Inside a robot's head, the lower idler of a vertical belt needs a carrier that can rise 5 mm to take the belt and drop 2 mm to tighten it. Put the datum on the head's flat back plate at the idler's axis, y sideways, z up, x out of the plate: the 8 mm idler pin, pressed in, stands along x, the idler fills x 10.6 to 33.6, and the belt pulls it up with 1,134 N at peak. The plate has M4 threads at y −3, z 23 and 43; an M4 jack screw presses down at y −10, x 5.5 from a lug whose underside is at z 56. A cover limits y to −14.5, and a sliding clamp passes beyond y 4 above z 8. We need 300 a year for indoor machines.

Between cover and sliding clamp there is room only for a narrow upright bar, so the bracket is 16 mm wide above and widens at the bottom into an eye round the pin. I mill it from 6061 flat bar, 10 mm thick.

The eye has an 8 mm radius and is reamed to 7.97 mm, which grips the pin over the full thickness. Two slots, 4.5 wide with 7 mm of travel, give the 5 mm up and 2 mm down. The top is flat at z 50.5 for the jack screw, which takes the belt's pull directly. The two clamping screws don't have to hold it by friction.

The belt pulls 17 mm in front of the bar's middle. That makes 1,134 x 17 = 19 N m, and in the slotted section, 11.5 x 10 mm, about 100 MPa. Compression and the sideways offset add some 30 MPa. That is about half the yield of 6061-T6, so I wouldn't make the bar thinner.

The part in OpenSCAD (millimetres):

```openscad
// Z idler bracket. The brief's datum lies at x 18, y -14, z 85 here; the axes point the same way.

$fn = 96;
eps = 0.01;

LEAD_IN = 0.5;
CLEAR_M4 = 4.5;
SPLINE_Y = -14;
SPLINE_Z = 238;
BELT_PITCH = 3;
SMALL_TEETH = 20;
Z_BELT_L = 366;

function pitch_r(teeth) = teeth * BELT_PITCH / (2 * PI);

// Centre distance of two pulleys in a belt of that length.
function centres(length, small, big) =
    let (b = length - (small + big) * BELT_PITCH / 2)
    (b + sqrt(b * b - 8 * pow(pitch_r(big) - pitch_r(small), 2))) / 4;

HK0810 = [8, 12, 10];
BACK_T = 18;
Z_IDLER_Z = SPLINE_Z - centres(Z_BELT_L, SMALL_TEETH, SMALL_TEETH);
Z_IDLER_SCREWS = [[-17, 108], [-17, 128]];
Z_IDLER_RISE = 5;
Z_IDLER_DROP = 2;
Z_BRACKET_T = 10;
Z_BRACKET_TOP = 135.5;
Z_PIN_PRESS = 0.03;

Z_BRACKET_FACE = BACK_T + Z_BRACKET_T;
Z_BRACKET_Y = [-27.5, -11.5];
Z_EYE_R = 8;
Z_BRACKET_SIDE = [
    [Z_BRACKET_Y[0], Z_IDLER_Z - Z_EYE_R, 8],
    [SPLINE_Y + Z_EYE_R, Z_IDLER_Z - Z_EYE_R, 7],
    [SPLINE_Y + Z_EYE_R, Z_IDLER_Z + 3, 4],
    [Z_BRACKET_Y[1], Z_IDLER_Z + 9, 6],
    [Z_BRACKET_Y[1], Z_BRACKET_TOP, 1],
    [Z_BRACKET_Y[0], Z_BRACKET_TOP, 1]
];
Z_BRACKET_SLOTS = [for (s = Z_IDLER_SCREWS) [s[0], s[1] + (Z_IDLER_DROP - Z_IDLER_RISE) / 2]];
Z_SLOT_L = Z_IDLER_DROP + Z_IDLER_RISE;
Z_EYE_D = HK0810[0] - Z_PIN_PRESS;

function unit(v) = v / norm(v);
function xy(c) = [c[0], c[1]];

// Points of the arc that rounds corner p between its neighbours a and b.
function corner_arc(a, p, b, r, steps = 32) =
    let (
        u = unit(a - p),
        v = unit(b - p),
        half = acos(u * v) / 2,
        c = p + unit(u + v) * r / sin(half),
        start = p + u * r / tan(half) - c,
        from = atan2(start[1], start[0]),
        sweep = sign(cross(p - a, b - p)) * (180 - 2 * half)
    )
    [for (i = [0 : steps]) c + r * [cos(from + sweep * i / steps), sin(from + sweep * i / steps)]];

// A profile through corners [u, v, radius].
module outline(corners) {
    n = len(corners);
    polygon([
        for (i = [0 : n - 1])
            each corner_arc(xy(corners[(i + n - 1) % n]), xy(corners[i]),
                            xy(corners[(i + 1) % n]), corners[i][2])
    ]);
}

module slot(length, d) {
    hull()
        for (v = [-length / 2, length / 2])
            translate([0, v]) circle(d = d);
}

// Reamed through hole along +z, with a lead-in at its mouth.
module reamed(d, depth) {
    translate([0, 0, -eps]) cylinder(d = d, h = depth + 2 * eps);
    translate([0, 0, -eps])
        cylinder(r1 = d / 2 + LEAD_IN + eps, r2 = d / 2, h = LEAD_IN + eps);
}

module bracket() {
    difference() {
        translate([BACK_T, 0, 0])
            rotate([90, 0, 90])
                linear_extrude(Z_BRACKET_T) outline(Z_BRACKET_SIDE);

        translate([Z_BRACKET_FACE, SPLINE_Y, Z_IDLER_Z])
            rotate([0, -90, 0])
                reamed(Z_EYE_D, Z_BRACKET_T);

        translate([BACK_T - eps, 0, 0])
            rotate([90, 0, 90])
                linear_extrude(Z_BRACKET_T + 2 * eps)
                    for (p = Z_BRACKET_SLOTS)
                        translate(p) slot(Z_SLOT_L, CLEAR_M4);
    }
}

bracket();
```
